An operator pulls a robot's battery drawer out by hand, at the roadside and in any weather, and may tug with 300 N when it sticks. The grip goes on the drawer's flat front, where two M5 screws come through from behind, 150 mm apart on a level line, and stand 8.5 mm out of the face. It may not reach beyond the wheels, 46 mm out from that face; 100 a year.

Bare hands and rain suggest stainless steel, and a bent rod needs neither welds nor paint. I take 10 mm rod of 304.

Treated as a beam on two ends, the grip sees 300 x 150 / 4 = 11.3 N m, which gives 115 MPa in a 10 mm rod. That is well under the yield strength of 304, and the real legs stiffen it further.

The rod's centre line stands 32 mm off the face. That leaves 27 mm for the fingers and puts the outermost point at 37 mm, inside the 46 mm allowed. The bends have a centre-line radius of 15 mm, which leaves a straight grip of 120 mm.

Both ends are tapped M5, 10 mm deep, so the 8.5 mm of screw engages fully without touching bottom.

CAD program (build123d, mm):

```python
"""Handle."""

import math
from build123d import *

PITCH = {3: 0.5, 4: 0.7, 5: 0.8, 6: 1, 8: 1.25}
HANDLE_L = 150
HANDLE_D = 10
HANDLE_OUT = 32
HANDLE_R = 15
FLOOR, FLIP = Pos(0, 0, 0), Rot(180, 0, 0)


def spots(place, points, z=0):
    return [place * Pos(x, y, z) for x, y in points]


def behind(place, points, depth):
    """The same spots on the far side of a wall, facing away from it."""
    return [spot * FLIP for spot in spots(place, points, -depth)]


HANDLE_SCREWS = [(-HANDLE_L / 2, 0), (HANDLE_L / 2, 0)]


def section(points, plane=Plane.XZ):
    """A closed outline; on XZ it is the (radius, height) half section of a round piece."""
    with BuildSketch(plane) as sketch:
        Polygon(*points, align=None)
    return sketch.sketch


def blind(d, places, depth, core=None, point=140):
    """Drilled holes down from each place; with a core diameter they are tapped to the depth and drilled 3 mm further."""
    r, end = (core or d) / 2, depth + 3 * bool(core)
    steps = [(d / 2, -depth), (r, -depth)] if core else []
    hole = Solid.revolve(section([(0, 0), (d / 2, 0), *steps, (r, -end), (0, -end - r / math.tan(math.radians(point / 2)))]).face(), 360, Axis.Z)
    with Locations(*places):
        add(hole, mode=Mode.SUBTRACT)


def tapped(d, places, depth, point=140):
    blind(d, places, depth, d - PITCH[d], point)


HANDLE_TAP_DEPTH = 10

with BuildPart() as handle:
    with BuildLine(Plane.XZ):
        FilletPolyline((-HANDLE_L / 2, 0), (-HANDLE_L / 2, HANDLE_OUT), (HANDLE_L / 2, HANDLE_OUT), (HANDLE_L / 2, 0), radius=HANDLE_R)
    with BuildSketch():
        with Locations(HANDLE_SCREWS[0]):
            Circle(HANDLE_D / 2)
    sweep()
    tapped(5, behind(FLOOR, HANDLE_SCREWS, 0), HANDLE_TAP_DEPTH, 118)

result = handle.part
```
